- Sets how deeply a small bevel gear meshes with its partner in a robot's wrist.
- Datum: the point where the two gears' axes cross. The gear's hub, 24 mm across, ends at 40 mm. A ball bearing's inner ring, 17 mm bore and about 25 mm outside, begins at 44 mm.
- The shaft between them is 13.98 mm.
- The outer ring of the bearing stands still and must not be touched.
- The exact gap differs in each wrist and is measured at assembly.
- Clamped by an M5 screw, about 5 kN; gear thrust up to 440 N. It turns with the shaft, in grease.
- Two in each robot, 400 a year.

One solid ring, faced to length when the wrist is put together, does the work of a stack of thin shims. It cannot be assembled with one missing, and it stays square under the clamp.

Its finished length is nominally 4 mm. A ring turned to just that has no stock to face off, and in a wrist that needs more than 4 mm it is too short. So it is turned 5 mm long, 1 mm over the nominal, and chamfered again once it is faced. The bore of 14.2 mm slides over the shaft with 0.2 mm of play. The outside is 21.5 mm: wide enough to bear on the inner ring beyond its 17 mm bore, and narrower than that ring, so it stays clear of the outer one.

With its 0.5 mm chamfer, and one like it on the bearing, the ring bears on about 75 mm². Clamp and thrust together, 5.4 kN, press with some 72 MPa. C45 takes that without hardening, and it can still be faced on a lathe at assembly, which a hardened ring could not so easily.

It is turned in two chuckings, one for each face.

CAD program (CadQuery, mm):

```python
"""Mitre shim. Faced to length at assembly, it sets the backlash of J6's mitre gears.
z = 0 is its face on the gear's hub, 40 from the point where the gears' axes cross; z points to the bearing."""

import cadquery as cq

CROSS_BEARING_Y = 44
J6_MITRE_BACK = 40
LEAD_IN = 0.5
FACING_STOCK = 1  # over the nominal length, to be faced off at assembly

result = (
    cq.Workplane("XY")
    .circle(10.75)
    .circle(7.1)
    .extrude(CROSS_BEARING_Y - J6_MITRE_BACK + FACING_STOCK)
    .edges("%CIRCLE")
    .chamfer(LEAD_IN)
)
```
